The tail of a toy dinosaur swings freely on a stem that the child plugs into the body. We need that stem, 200,000 a year. Datum in mm: x back from the nose, y up from the floor, z from the centre plane.

The body's socket runs from the inside of its rear wall, x 150.2, back to x 161. It is 5.5 high from y 59.5, 6 wide in its lower half and 4.6 in its upper half. Ahead of the wall, inside the body, is free space. A rear cover fits over the socket and ends at about x 165, where the stem passes through an opening 6.3 wide, from y 58.8 to 65.7; the stem has to keep it on.

The tail's first segment drops on from above and turns about a vertical axis at x 172. Its sleeve, Ø7.6 outside at the foot, has a bore from y 68.2 to 83 that narrows from Ø5.5 to Ø5.2, with a Ø6.3 seat above. Round the sleeve it is hollow, 11 wide, and should stop at 20 degrees each way. The stem should pull out at about 20 N, without damage.

Both ends of this piece are snaps that a child works again and again, and one is also a pivot. Acetal suits all three jobs: it springs back and slides well on other plastics. The stem is injection moulded and parted on its centre plane.

The tongue follows the socket's stepped section with about 0.05 mm of room, so it goes in one way up only. It is split only from x 159 forward, inside the socket; the part behind that, which carries the tail, is not split. Barbs 0.45 mm high catch on the inside of the rear wall, and their sloped faces let go, by estimate, at 20 N.

Behind the socket the stem widens to a block that starts at x 164.9 and holds the cover. From it rises a Ø5 post with a shoulder under the sleeve. The post is slit from y 75 up, so its two barbs can close through the bore and open above the seat. A block ahead of the post stops the swing.

The part in build123d (millimetres):

```python
"""Tail stem."""

import math
from build123d import *

WALL = 1.8
DRAFT = 1.0
BARB, BARB_RETURN = 0.45, 0.38  # how far all barbs stand out, and the length, along the tongue, of the 50 degree faces by which the tongue's barbs let go
CORE_X = (83.5, 152)
TAIL_SOCKET_Y, TAIL_SOCKET_Z, TAIL_KEY_Z, TAIL_SOCKET_X = (59.5, 65), 3, 2.3, (149, 161)  # its upper half is narrower, as a key
TAIL_PIVOTS = (172, 189, 205.6)
TAIL_POST_D = 5


def lean(depth, draft=DRAFT):
    return abs(depth) * math.tan(math.radians(draft))


def outline(points, inset=0.0, z=0.0):
    """A closed outline through corners (x, y) or (x, y, radius), moved in by inset, at the height z."""
    corners = [Vector(p[0], p[1], z) for p in points]
    n = len(corners)
    hand = math.copysign(1, sum(corners[k - 1].cross(corners[k]).Z for k in range(n)))
    ways = [(corners[(k + 1) % n] - corners[k]).normalized() for k in range(n)]
    inward = [Vector(-w.Y, w.X) * hand for w in ways]
    corners = [c + (inward[k - 1] + inward[k]) * (inset / (1 + inward[k - 1].dot(inward[k]))) for k, c in enumerate(corners)]
    turns = [math.atan2(ways[k - 1].cross(ways[k]).Z, ways[k - 1].dot(ways[k])) for k in range(n)]
    radii = [max(p[2] - inset * hand * math.copysign(1, t), 0.2) if len(p) > 2 else 0 for p, t in zip(points, turns)]
    legs = [r * math.tan(abs(t) / 2) for r, t in zip(radii, turns)]
    fits = [min(1, 0.96 * (corners[(k + 1) % n] - corners[k]).length / (legs[k] + legs[(k + 1) % n] + 1e-9)) for k in range(n)]
    legs = [leg * min(fits[k - 1], fits[k]) for k, leg in enumerate(legs)]
    edges = []
    for k, c in enumerate(corners):
        if legs[k]:
            edges.append(Edge.make_tangent_arc(c - ways[k - 1] * legs[k], ways[k - 1], c + ways[k] * legs[k]))
        edges.append(Edge.make_line(c + ways[k] * legs[k], corners[(k + 1) % n] - ways[k] * legs[(k + 1) % n]))
    return Wire(edges)


def plate(points, z0, z1, inset=0.0):
    return Solid.extrude(Face(outline(points, inset, z0)), (0, 0, z1 - z0))


def drafted(points, z0, z1, inset=0.0, edge=0.0, draft=DRAFT):
    """The outline at z0, narrowing toward z1 by the draft; edge bevels the far rim."""
    top, way = inset + lean(z1 - z0, draft), math.copysign(1, z1 - z0)
    levels = [(inset, z0), (top, z1 - way * edge), (top + edge, z1)] if edge else [(inset, z0), (top, z1)]
    return Solid.make_loft([outline(points, *level) for level in levels], ruled=True)


def box_outline(x0, x1, y0, y1, r=0):
    return [(x, y, r) if r else (x, y) for x, y in ((x0, y0), (x1, y0), (x1, y1), (x0, y1))]


def block(x0, x1, y0, y1, z0, z1):
    return Solid.make_box(x1 - x0, y1 - y0, z1 - z0, Plane((x0, y0, z0)))


def turned(profile, at=(0, 0), angle=360):
    """A solid of revolution about Z through corners (r, z) or (r, z, radius)."""
    return Pos(*at) * Solid.revolve(Plane.XZ * Face(outline(profile)), angle, Axis.Z)


def peg(at, d, z0, z1, draft=0.0, tip=0.0):
    """A round peg of diameter d at z0 that narrows toward z1 by the draft; tip is its lead-in."""
    r, way = d / 2 - lean(z1 - z0, draft), math.copysign(1, z1 - z0)
    end = [(r, z1 - way * tip), (r - tip, z1)] if tip else [(r, z1)]
    return turned([(0, z0), (d / 2, z0), *end, (0, z1)], at)


def symmetric(points, half, edge=0.0, draft=DRAFT):
    """A side outline that is drafted both ways from the centre plane."""
    return [drafted(points, 0, s * half, edge=edge, draft=draft) for s in (1, -1)]


def upright(profile, x=0):
    """A solid of revolution about an upright axis, along Y, at that x."""
    return Pos(x, 0) * Rot(-90, 0, 0) * turned(profile)


POST_SEAT, POST_HEAD = 68.2, 83.2

with BuildPart() as stem:
    (y0, y1), x, r = TAIL_SOCKET_Y, TAIL_PIVOTS[0], TAIL_POST_D / 2
    add(symmetric([(164.9, 58.3), (173.8, 58.2, 1), (179.2, 65.4, 0.5), (164.9, 65.5)], 4.2, edge=0.6))
    # Tongue, keyed by its narrow upper half and split only inside the socket; its barbs catch on the inside of the body's rear wall and let go at about 20 N
    catch, split, mid, half = CORE_X[1] - WALL - 0.05, TAIL_SOCKET_X[1] - 2, (y0 + y1) / 2, (y1 - y0) / 2 - 0.03
    prong = [(166, 0), (split, 0), (split, 1.3, 0.8), (catch - 2.8, 1.45), (catch - 2.8, half - 0.4), (catch - 0.7, half + BARB), (catch - BARB_RETURN, half + BARB), (catch, half), (166, half)]
    for s, z in ((1, TAIL_KEY_Z - 0.05), (-1, TAIL_SOCKET_Z - 0.05)):
        add(plate([(px, mid + s * py, *r) for px, py, *r in prong], -z, z))
    add(plate(box_outline(TAIL_SOCKET_X[1] + 0.4, 166, mid - half, mid + half), 0.05 - TAIL_SOCKET_Z, TAIL_SOCKET_Z - 0.05))
    add([drafted(box_outline(split + 2.8, 164.6, mid - 1, mid + 1, 0.6), s * TAIL_SOCKET_Z, s * 0.9) for s in (1, -1)], mode=Mode.SUBTRACT)
    # Split post with two barbs, and the block in front of it that the tail's first segment swings against
    add(upright([(0, 65), (3.5, 65), (3.5, POST_SEAT - 0.2), (r, POST_SEAT - 0.1), (r, POST_HEAD + 1.2), (r - 0.6, POST_HEAD + 2.3), (0, POST_HEAD + 2.4)], x))
    add(upright([(0, POST_HEAD - 0.2), (r, POST_HEAD - 0.2), (r + BARB, POST_HEAD + 0.25), (r + BARB, POST_HEAD + 0.55), (r - 0.6, POST_HEAD + 2.3), (0, POST_HEAD + 2.3)], x) & block(160, 180, 60, 90, -1.2, 1.2))
    add(plate(box_outline(x - 0.65, x + 0.65, 75, 90, 0.6), -3, 3), mode=Mode.SUBTRACT)
    add(symmetric(box_outline(x - 6.1, x - 4.2, 65, 72.6, 0.4), 3.7))
    add([drafted(box_outline(167, 174, 60, 63.8, 0.8), s * 4.5, s * 1.2) for s in (1, -1)], mode=Mode.SUBTRACT)
    add([peg((x, y), 1.8, s * 4, s * 0.6, draft=DRAFT) for y in (66.6, 71) for s in (1, -1)], mode=Mode.SUBTRACT)

result = stem.part
```
